Dealers and builders identify this servo by a label on its broad face. The case is made of three stacked layers, and the label crosses both joints.

From mid-length and the case's underside:
- the face is flat from x -10 to 10 and from z 0.25 to 10.9;
- the joints lie at z 3.5 and 7.9, and the label should hold on all three layers;
- the wing bay leaves 0.5 mm on this side;
- the surface is anodised aluminium, warm in use;
- it goes on by hand once the case is closed, and is cut through if the case is opened.

Quantity: 4,000 a year.

Self-adhesive PET film suits a warm metal face and is die-cut to outline. At 0.1 mm it uses a fifth of the room beside the case.

I make it 17.2 × 9.6 mm. The height fills most of the 10.65 mm flat and leaves about 1 mm in all for placing by hand. From z 1.1 to 10.7 it covers more than 2 mm of each outer layer, so it sticks to all three. The length stays at least 1.2 mm inside the flat at each end, clear of the case's rounded corners, where an edge would lift. The label's own corners are rounded at 0.7 mm for the same reason.

The model, in CadQuery:

```python
"""Face label, drawn flat about its own centre: length along x, height along y, adhesive side on z = 0.

On the case its centre lies at x 0.2 and z 5.9, from mid-length and the underside.
"""

import cadquery as cq

FACE_LABEL = (17.2, 9.6, 0.1)
LABEL_R = 0.7


def sticker(length, width, thick):
    return (
        cq.Workplane("XY")
        .rect(length, width)
        .extrude(thick)
        .edges("|Z")
        .fillet(LABEL_R)
    )


result = sticker(*FACE_LABEL)
```
